A drone's 0.68 kg battery slides in from the tail, and this part closes its rear end, locks it and lets a hand draw it out without tools. Take x forward from the tail face and z up from the belly's underside, on the centreline. The pack's end, 46 wide and from z = 18 to 62, is at x = 54.5. The bay's roof, at z = 62.5, has a recess 22 wide and 2.3 deep whose rear edge, at x = 16.5, is the catch. The bay is 47 wide with its floor at z = 18; at the tail, a well under that floor is 33 wide, and the opening in the tail face 50.8. Fixed stops face aft at x = 17.8, from 12.5 to 23.5 mm each side and z = 6 to 15. A plug holder, inserted from below, must float 1 mm sideways and up or down: it spans x = 7 to 27.5, z = 5.2 to 17.5 and 21 mm across, with lugs 26 across on its rear 3 mm. A separate plate, glued in under it once it is in place, keeps it from dropping out: 27.6 wide, from x = 1.6 to 16.6 and z = 2.6 to 4.2. Two 4 mm leads join the plug holder to the pack. Foam pushes the pack aft with 15 N. We need 120 a year.

Latch, finger grip and plug cage have to be one part with no loose pieces, which suits sintered PA12.

The latch is a tongue 20 mm wide and 3 mm thick, rooted near the pack and reaching 8 mm past the tail for the thumb. Its barb stands 2.3 mm high at x = 16.5. Pressing it down that far takes about 7 N some 57 mm from the root, and 7 × 57 / 30 gives about 13 MPa. There are 7 mm under the tongue for its travel.

Below it is a pocket 21.5 mm deep from the tail face. Its opening is lower than the pocket, which leaves a lip 5.4 mm high and 2.4 mm thick to pull on. The foot ends at x = 17, so it meets the stops 0.8 mm after the barb has passed its catch. The cage leaves the plug holder 1 mm to each side and above, and the plate glued into its open underside leaves 1 mm below. Its back wall pushes the plug home, and two grooves draw it out by its lugs.

The part in CadQuery (millimetres):

```python
"""Battery cap. The tail of the aircraft: it is bonded to the pack and carries its plug. The thumb presses the latch down, and two fingers draw it out by the lip.
Here x = 0 lies 151.5 ahead of the tail face; z counts from the belly's underside."""

import math
import cadquery as cq

BOARD_T = 1.6
PRINT_PLAY = 0.4  # of a seat in sintered nylon, which strays by 0.25
PLATE_T, CHASSIS_H = 1.5, 15
DECK_Z = PLATE_T + CHASSIS_H
DECK_TOP = DECK_Z + PLATE_T
TAIL_X = -151.5
HALF = 38
GRIP_NOTCH = [(TAIL_X, 52), (-141, 54.5), (-141, 59), (TAIL_X, 66)]
PACK_W = 46
PACK_H = 44
PACK_AFT = -97
PACK_PLAY = 0.5
FRAME_WALL = 1.6
BAY_HALF = PACK_W / 2 + PACK_PLAY
PACK_TOP = DECK_TOP + PACK_H
PACK_MIDDLE = DECK_TOP + PACK_H / 2
FRAME_HALF = BAY_HALF + FRAME_WALL
CAP_FOOT_FORE = -134.5
CAP_PLAY = 0.1
CAP_RIM = 3
GRIP_FORE, GRIP_Z, GRIP_LIP_T = -130, (27.6, 45), 2.4  # the fingers hook behind the lip over this opening
LATCH_ROOT, LATCH_TIP, LATCH_W, LATCH_T, LATCH_GAP = -101, -159.5, 20, 3, 1  # 7 N on its tip free the pack
BARB_X, BARB_H, BARB_ANGLE = -135, 2.3, 20
BARB_TOE = BARB_X + BARB_H / math.tan(math.radians(BARB_ANGLE))
OVERTRAVEL = 0.8
GUIDE_TIP = -124
GUIDE_T = 2.5
GUIDE_PLAY = 0.15
XT60_W = 15.6
XT60_H = 8.2
XT60_GRIP = 8
XT60_MOUTH = -134
PLUG_FLOAT, PLUG_GAP = 1, 1.3  # the plug floats so far each way across the bay, and stops so far short of its socket's shoulder
PLUG_WALL, PLUG_LUG, PLUG_LEAD_Y, FOOT_HALF, FOOT_RIM = 1.2, (3, 13), 6.8, 15.5, 1.5  # its carrier: wall, length and reach of the lugs; half widths of lead way and foot
PLUG_X = XT60_MOUTH - PLUG_GAP
PLUG_BACK, GUIDE_HALF = PLUG_X - XT60_GRIP - PLUG_WALL, XT60_W / 2 + GUIDE_PLAY + GUIDE_T
STANDOFF_H = 5
BOARDS_TOP = STANDOFF_H + BOARD_T
PLUG_FOOT, PLUG_TOP = BOARDS_TOP - PRINT_PLAY / 2 - PLUG_WALL, BOARDS_TOP + XT60_H + GUIDE_PLAY + GUIDE_T
KEEPER_Z = (PLUG_FOOT - PLUG_FLOAT - FRAME_WALL, PLUG_FOOT - PLUG_FLOAT)
SIDES = (1, -1)


def outline(points, plane="XZ"):
    return cq.Workplane(plane).polyline(points).close()


def block(x, y, z):
    """A box between two values along each axis."""
    return (
        cq.Workplane("XY")
        .box(abs(x[1] - x[0]), abs(y[1] - y[0]), abs(z[1] - z[0]))
        .translate((sum(x) / 2, sum(y) / 2, sum(z) / 2))
    )


half, inside, floor = PACK_W / 2, PACK_W / 2 - FRAME_WALL, DECK_TOP + CAP_PLAY
back, rim_x, foot_z, step_z = TAIL_X + FRAME_WALL, PACK_AFT - FRAME_WALL, PLATE_T + PRINT_PLAY, GRIP_NOTCH[0][1]
channel, spring_z = LATCH_W / 2 + LATCH_GAP, PACK_TOP - LATCH_T
cage_aft, cage_z = PLUG_BACK - OVERTRAVEL, (KEEPER_Z[0], PLUG_TOP + PLUG_FLOAT)

cap = (
    block((TAIL_X, PACK_AFT), (-half, half), (floor, PACK_TOP))
    .union(block((TAIL_X, back), (-FRAME_HALF, FRAME_HALF), (foot_z, PACK_TOP)))
    .cut(outline(GRIP_NOTCH).extrude(HALF, both=True))
)

# The foot meets the buffers, and cages the plug's carrier: its back wall pushes the plug home, and two grooves draw it out by the lugs
cap = cap.union(block((back, CAP_FOOT_FORE), (-FOOT_HALF, FOOT_HALF), (KEEPER_Z[0], floor)))
for x, reach, z in (
    ((cage_aft, GUIDE_TIP + PLUG_FLOAT), GUIDE_HALF + PLUG_FLOAT, cage_z),
    ((cage_aft, PLUG_BACK + PLUG_LUG[0] + PRINT_PLAY), PLUG_LUG[1] + PLUG_FLOAT, cage_z),
    ((back, CAP_FOOT_FORE), FOOT_HALF - FOOT_RIM, KEEPER_Z),
):
    cap = cap.cut(block(x, (-reach, reach), z))

# The room of the leads, under and ahead of the finger pocket
low, wall_x = floor + FRAME_WALL, GRIP_FORE + FRAME_WALL
cap = cap.cut(
    outline([
        (back, low),
        (back, GRIP_Z[0] - FRAME_WALL),
        (wall_x, GRIP_Z[0] - FRAME_WALL),
        (wall_x, step_z - FRAME_WALL),
        (rim_x, step_z - FRAME_WALL),
        (rim_x, low),
    ]).extrude(inside, both=True)
)
for side in SIDES:
    cap = cap.cut(block((wall_x, rim_x), (side * (channel + FRAME_WALL), side * inside), (PACK_MIDDLE, PACK_TOP - FRAME_WALL)))
cap = (
    cap
    .cut(block((rim_x, PACK_AFT), (CAP_RIM - half, half - CAP_RIM), (DECK_TOP + CAP_RIM, step_z - CAP_RIM)))
    .cut(block((back, PLUG_X - XT60_GRIP / 3), (-PLUG_LEAD_Y, PLUG_LEAD_Y), (KEEPER_Z[0], low)))
)

# Finger pocket
cap = cap.cut(block((TAIL_X + GRIP_LIP_T, GRIP_FORE), (-inside, inside), (GRIP_Z[0], step_z - FRAME_WALL)))
opening = (
    cq.Workplane("YZ", origin=(TAIL_X, 0, sum(GRIP_Z) / 2))
    .rect(2 * (inside - 1), GRIP_Z[1] - GRIP_Z[0])
    .extrude(GRIP_LIP_T)
    .edges("|X")
    .fillet(4)
)
cap = cap.cut(opening)

# The latch springs from the front of its channel
cap = cap.cut(
    outline([(TAIL_X, step_z), (LATCH_ROOT, step_z), (LATCH_ROOT, PACK_TOP), (TAIL_X, PACK_TOP)])
    .extrude(channel, both=True)
)
latch = (
    outline([
        (LATCH_ROOT, PACK_TOP),
        (BARB_TOE, PACK_TOP),
        (BARB_X, PACK_TOP + BARB_H),
        (BARB_X, PACK_TOP),
        (LATCH_TIP, PACK_TOP),
        (LATCH_TIP, spring_z),
        (LATCH_ROOT - LATCH_T, spring_z),
        (LATCH_ROOT, spring_z - LATCH_T / 2),
    ])
    .extrude(LATCH_W / 2, both=True)
    .faces("<X")
    .edges("|Y")
    .fillet(LATCH_T / 3)
)

result = cap.union(latch)
```
